- Task: wrap the thigh and spread the push of an exoskeleton's leg link over it.
- Datum: the middle of a mounting plate's outer face, on the outside of the thigh; x forward, y towards the other leg.
- Padded thigh opening: 162 mm front to back, 156 mm across.
- A 4 mm foam pad is glued inside the cuff.
- Plate: 1.5 mm thick, its screw heads reaching y = 3.2 mm.
- Buckle: in front, centred near y = 87 mm. The cuff must open there and leave no bare gap under it.
- Webbing straps, sewn on outside, carry the pull.
- Binding, 6 mm wide and 1 mm thick, is sewn on outside along both long edges.
- Movement with every step, sweat, washing by hand.
- 200 a year.

The straps take the tension, so the cuff only has to spread pressure and carry the pad. A single layer of 1 mm fabric does that and bends round the leg. It is cut as a flat strip about 590 mm long and 80 mm high, then laid round a form.

Adding 5 mm of fabric and foam on each side of the opening gives 172 by 166 mm outside, with corners of 70 mm radius. The outer side starts at y = 4.3 mm, which clears the plate's screw heads by about 1 mm.

The cuff opens in front, where its ends lap by about 40 mm beneath the buckle. No gap then opens over the skin, and the buckle never presses directly on the leg. The inner end is tucked in by 6.2 mm, so that it passes, with the 1 mm binding on its edges, under the outer fabric and its 4 mm pad. This leaves 156 mm of the opening's 162 mm there, front to back; letting out about 12 mm of the lap gives the rest.

The part in CadQuery (millimetres):

```python
"""Thigh cuff. The origin is at half its height, 10 mm further down the leg than the middle of the mounting plate."""

import math
import cadquery as cq

WEB_T = 1
CUFF_LAP, CUFF_TUCK = 10, 6.2  # a cuff's ends lap under its buckle: degrees beyond the flat, and how far the inner end lies in
PAD_OFF = 4.3
THIGH_PAD = dict(across=166, deep=172, r=70, high=80)


def polar(r, angle):
    """A point at this radius round the origin, its angle counted from +Y."""
    a = math.radians(angle)
    return cq.Vector(-r * math.sin(a), r * math.cos(a))


def course(rounds):
    """The straight runs of a band that passes round circles (x, y, r): r is positive where it turns left, 0 at its ends. Each is (start, end, heading)."""
    runs = []
    for (x0, y0, r0), (x1, y1, r1) in zip(rounds, rounds[1:]):
        heading = math.degrees(math.atan2(y1 - y0, x1 - x0) - math.asin((r1 - r0) / math.hypot(x1 - x0, y1 - y0)))
        runs.append((cq.Vector(x0, y0) - polar(r0, heading), cq.Vector(x1, y1) - polar(r1, heading), heading))
    return runs


def turns(rounds):
    """The angle through which the band turns at each circle."""
    runs = course(rounds)
    return [math.copysign((b[2] - a[2]) * math.copysign(1, r) % 360, r) for a, b, (_, _, r) in zip(runs, runs[1:], rounds[1:])]


def band(rounds, width, thick=WEB_T):
    """A strip of webbing, padding or sheet along its course in XY, its width along Z."""
    off = thick / 2
    start, _, heading = course(rounds)[0]
    corner = start + polar(off, heading)
    outline = cq.Workplane("XY").moveTo(corner.x, corner.y)
    # along the left side, across the end, and back along the other side
    for way in (rounds, backward(rounds)):
        runs = course(way)
        for (_, end, heading), turn, (x, y, r) in zip(runs, turns(way), way[1:]):
            corner = end + polar(off, heading)
            middle, stop = [cq.Vector(x, y) + polar(off - r, heading + turn * f) for f in (0.5, 1)]
            outline = outline.lineTo(corner.x, corner.y).threePointArc(middle, stop)
        _, tip, heading = runs[-1]
        for corner in (tip + polar(off, heading), tip - polar(off, heading)):
            outline = outline.lineTo(corner.x, corner.y)
    return outline.close().extrude(width / 2, both=True)


def backward(rounds):
    return [(x, y, -r) for x, y, r in reversed(rounds)]


def leaving(circle, heading, run=2):
    """A band's end, a little after it has left a circle at this heading; before it meets the circle, if the run is negative."""
    x, y, r = circle
    end = cq.Vector(x, y) - polar(r, heading) + polar(run, heading - 90)
    return end.x, end.y, 0


def pad_corners(pad, r):
    """The four bends of a cuff, from the front one at its plate round the leg."""
    x, near, far = pad["deep"] / 2 - pad["r"], PAD_OFF + pad["r"], PAD_OFF + pad["across"] - pad["r"]
    return [(x, near, r), (x, far, r), (-x, far, r), (-x, near, r)]


def pad_course(pad, off):
    """A cuff opens under its buckle, where its ends lap."""
    corners = pad_corners(pad, pad["r"] + off)
    (_, near, _), (x, far, r) = corners[:2]
    return [(x + r - CUFF_TUCK, near, 0), (x - CUFF_TUCK, far, r), *corners[2:], *corners[:2], leaving(corners[1], 90 + CUFF_LAP)]


result = band(pad_course(THIGH_PAD, -WEB_T / 2), THIGH_PAD["high"], WEB_T)
```
